On top of each of 100,000 battery modules a year, an insulating body holds the stacking connector's contacts for a string of up to 750 V, insulated for 1000 V. Heights are from the lid's top and positions from the connector's centre: four power sockets at (±8, ±25) mm have 12 mm heads with shoulders at -3 mm, 11 x 12 mm shanks below and 12.4 mm sleeves above, and six signal sockets at x = ±3, y = 0 and ±6 mm reach 17 mm, with 3.5 mm of resin behind them; cable lugs 12 mm wide are screwed on from below and may not turn or touch. The body passes a 34 x 78 mm lid window, squeezes a 3 mm gasket to 2 mm, fits a collar's 41.4 x 95.4 mm recess with screws at (±16, ±43), stays below plug shrouds that come down to 5.5 mm, and takes about 150 N of mating force.

Contacts insulated for 1000 V call for one moulding with no metal of its own. I use glass-filled V0 nylon, stiff enough for the mating force and slow to burn.

A 2.5 mm deck rests on the gasket. Four round stops, 2 mm high, stand on the lid at the screws and limit the squeeze to 33%. The deck's top is then at 4.5 mm, 1 mm under the plug's shrouds.

The power sockets sit 7.5 mm deep in bosses below the deck, which puts their shoulders at -3 mm. Each bore is 10.94 mm over 5 mm to grip the 11 mm shank, then opens, so that only those 5 mm grip. The shoulder takes the push of mating.

A central block rises to 20 mm, so the signal sockets end 3 mm below its face. Behind them a rim 4 mm high holds the resin.

Upright barriers part the lugs. They pass about 0.5 mm from each lug's side, so tightening a screw can't swing one lug toward the next.

The part in CadQuery (millimetres):

```python
"""Socket housing."""

import cadquery as cq

squeezed = 2
collar = (45, 99)
collar_r = 8
wall = 2.5  # of the mouldings
deck = squeezed + wall
tube_d = 12.4
tube_top = 20
sunk = 7.5
signal_block = (14, 20)
contact_x, contact_y = 8, 25
contacts = [(a * contact_x, b * contact_y) for a, b in ((-1, -1), (1, 1), (1, -1), (-1, 1))]  # string, return and two earths
signals = [(x, y) for x in (-3, 3) for y in (-6, 0, 6)]  # daisy chain, interlock and wake pairs
collar_screws = [(x, y) for x in (-16, 16) for y in (-43, 43)]
barrier = (3.4, 13)
well = (13, 24)
well_h = 4
head_d = 12
shank_d = 11
shank_l = 12
knurl_l = 5
signal_head = 4
signal_shank = 3
grip_fit = 0.06


def grown(size, radius, by=0):
    return cq.Sketch().rect(size[0] + 2 * by, size[1] + 2 * by).vertices().fillet(radius + by)


def level(z):
    return cq.Workplane("XY", origin=(0, 0, z))


def drill(body, places, d, z0, z1, taper=0):
    return body.cut(level(z0).pushPoints(places).circle(d / 2).extrude(z1 - z0, taper=taper))


def terminal_side(seat):
    """What stands behind a wall from z = 0: bosses round the shanks, whose shoulders lie at z = seat,
    barriers that part the lugs and keep them from turning, and the well for the signal contacts' potting."""
    cross = well[1] / 2 + 2
    bosses = (
        level(wall)
        .pushPoints(contacts)
        .circle(head_d / 2 + 1.9)
        .extrude(seat + shank_l - wall - 0.5, taper=0.6)
    )
    x, y = barrier[0] / 2, contact_y + barrier[1]
    barriers = (
        level(wall)
        .polyline(
            [
                (-14, cross - 1),
                (14, cross - 1),
                (14, cross + 1),
                (x, cross + 1),
                (x, y),
                (-x, y),
                (-x, cross + 1),
                (-14, cross + 1),
            ]
        )
        .close()
        .extrude(seat + shank_l + 10, taper=0.6)
        .mirror("XZ", union=True)
    )
    well_block = level(wall).rect(well[0] + 4, 2 * cross).extrude(well_h, taper=0.6)
    return bosses.union(barriers).union(well_block).cut(well_room(well_h))


def well_room(high):
    return level(wall).placeSketch(grown(well, 3)).extrude(high, taper=-1)


def contact_holes(body, z, way, seat=0):
    """From a wall's front at z: seats that grip the knurls, and drafted holes behind the large ones."""
    body = drill(body, signals, signal_shank - grip_fit / 2, z, z + way * wall)
    z += way * seat
    body = drill(body, contacts, shank_d - grip_fit, z, z + way * knurl_l)
    return drill(body, contacts, shank_d + 0.35, z + way * shank_l, z + way * knurl_l, taper=0.6)


body = level(squeezed).placeSketch(grown(collar, collar_r, -2.1)).extrude(wall)
body = body.union(level(0).pushPoints(collar_screws).circle(3).extrude(squeezed))  # stops of the gasket
body = body.union(
    level(deck).placeSketch(grown(signal_block, 3)).extrude(tube_top - deck, taper=0.6)
)
body = body.union(
    terminal_side(sunk).rotate((0, 0, 0), (0, 1, 0), 180).translate((0, 0, deck))
)
body = drill(body, contacts, tube_d + 0.25, deck, deck - sunk, taper=0.6)
body = contact_holes(body, deck, -1, sunk)
body = drill(body, signals, signal_head + 0.7, tube_top, deck, taper=0.6)
body = drill(body, collar_screws, 3.2, 0, deck)

result = body
```
